In a small swing drive, one wheel takes the motion from a motor's pinion and passes it to a toothed belt. It turns on a fixed steel pin. Heights are from the boss on which it rests.

- Pin: 4 mm across, through the full height.
- Pinion: PA6, 18 teeth, module 0.5, 20° pressure angle, from -0.4 to 6.6 mm high, 18.0 mm from the pin. The wheel turns at a third of its speed.
- Belt: GT2, 2 mm pitch, 6 mm wide, lower edge at 6.2 mm. It drives a pulley of 60 teeth, again at 3:1, which has a flange above the belt.
- A cover lies at 14.6 mm.
- Peak torque at the wheel: 0.18 N m, both ways, up to 90 rpm.
- No grease, quiet, little play.
- 1,000 a year.

Gear and pulley turn together, so they are one moulding, with no joint to slip. Acetal runs dry on a steel pin and quietly against a pinion of PA6.

The ratios fix the teeth: 54 of module 0.5 for the gear, 20 grooves for the belt. At 0.18 N m the gear's teeth carry 0.18 / 0.0135 = 13 N. Over a 5.8 mm face that bends them with 13 / (5.8 x 0.5 x 0.42) = 11 MPa, which is modest for acetal.

The gear's upper face lies just under the belt and serves as its lower flange. The wheel is 13.6 mm high, which leaves about 1 mm under the cover. A ring-shaped recess below thins the gear to a 2 mm web, so it cools evenly and stays round.

The bore is moulded small and tapered, then reamed to 4.06 mm, since its fit decides how true the gear runs.

The part in build123d (millimetres):

```python
"""Theta wheel. The gear wheel and the small pulley in one.
Its origin lies on the pin's axis at the wheel's underside, which is drawn 0.1 above the boss."""

from functools import cache
from math import acos, cos, degrees, pi, radians, tan
from build123d import *

DRAFT = 0.6
LEAD_IN = 0.4
MODULE = 0.5
WHEEL_TEETH = 54
BACKLASH = 0.08
BELT_PITCH = 2
BELT_WIDTH = 6
SMALL_TEETH = 20
WHEEL_Z = 154.5
THETA_BELT_Z = 160.6
WAYS = {"+X": (1, 0, 0), "-X": (-1, 0, 0), "+Y": (0, 1, 0), "-Y": (0, -1, 0), "+Z": (0, 0, 1), "-Z": (0, 0, -1)}


def discs(d, *places):
    with BuildSketch() as s:
        with Locations(*(places or [(0, 0)])):
            Circle(d / 2)
    return s.sketch


def pad(sketch, axis, start, end, draft=0, mode=Mode.ADD):
    """Extrudes a sketch along x (drawn in y, z), y (drawn in x, z) or z. With draft it narrows toward its end."""
    plane = {"x": Plane.YZ.offset(start), "y": Plane.XZ.offset(-start), "z": Plane.XY.offset(start)}[axis]
    way = Vector(WAYS["+" + axis.upper()]) * (1 if end > start else -1)
    return extrude([plane * face for face in sketch.faces()], amount=abs(end - start), dir=way, taper=draft, mode=mode)


def pocket(sketch, axis, start, end, draft=0):
    return pad(sketch, axis, start, end, draft, Mode.SUBTRACT)


def lead_in(mouth, axis, face, toward, depth=LEAD_IN):
    """Chamfers an opening from its outline on a face, toward + or -."""
    pocket(mouth, axis, face, face + toward * depth, 45)


WHEEL_PIN = 4


def pulley_radius(teeth):
    return teeth * BELT_PITCH / (2 * pi) - 0.25


GT2_GROOVE = [(0.78, 0), (0.56, 0.48), (0.35, 0.58), (0.14, 0.63), (0.04, 0.68), (0, 0.78)]  # depth, and half the width there


@cache
def pulley_teeth(teeth):
    """GT2 grooves: a round floor, curved flanks and a flared mouth."""
    rim = pulley_radius(teeth)
    with BuildSketch() as groove:
        with BuildLine():
            for side in (-1, 1):
                floor, knee, flank, lip, flare, mouth = [(rim - depth, side * half) for depth, half in GT2_GROOVE]
                ThreePointArc(knee, flank, lip)
                ThreePointArc(lip, flare, mouth)
                Line(mouth, (rim + 1, 0))
            ThreePointArc(knee, floor, (knee[0], -knee[1]))
        make_face()
    with BuildSketch() as s:
        Circle(rim)
        with PolarLocations(0, teeth):
            add(groove.sketch, mode=Mode.SUBTRACT)
    return s.sketch


def gear_teeth(teeth, turn):
    """Involute teeth at 20 degrees; one points at the angle `turn`."""
    pitch, pressure = MODULE * teeth / 2, radians(20)
    base, tip, root = pitch * cos(pressure), pitch + MODULE, pitch - 1.25 * MODULE
    involute = lambda a: tan(a) - a
    half = lambda r: (pi * MODULE / 2 - BACKLASH) / (2 * pitch) + involute(pressure) - involute(acos(min(base / r, 1)))
    with BuildSketch() as s:
        with BuildLine():
            for k in range(teeth):
                at = lambda r, side, k=k: Vector(r, 0).rotate(Axis.Z, turn + 360 * k / teeth + side * degrees(half(r)))
                ThreePointArc(at(root, -1), at(pitch, -1), at(tip, -1))
                Line(at(tip, -1), at(tip, 1))
                ThreePointArc(at(tip, 1), at(pitch, 1), at(root, 1))
                Line(at(root, 1), at(root, -1, k + 1))
        make_face()
    return s.sketch


WHEEL_BORE, WHEEL_HEIGHT = WHEEL_PIN + 0.06, THETA_BELT_Z + BELT_WIDTH + 1.5 - WHEEL_Z
drilled = True

face = THETA_BELT_Z - WHEEL_Z - 0.3
with BuildPart() as wheel:
    pad(gear_teeth(WHEEL_TEETH, -90 + 180 / WHEEL_TEETH), "z", 0, face)
    pocket(discs(22) - discs(8), "z", 0, face - 2)
    pad(pulley_teeth(SMALL_TEETH), "z", face, WHEEL_HEIGHT)
    pocket(discs(WHEEL_BORE - 0.3), "z", WHEEL_HEIGHT, 0, DRAFT)
    if drilled:
        pocket(discs(WHEEL_BORE), "z", 0, WHEEL_HEIGHT)
        lead_in(discs(WHEEL_BORE + 2 * LEAD_IN), "z", WHEEL_HEIGHT, -1)

result = wheel.part
```
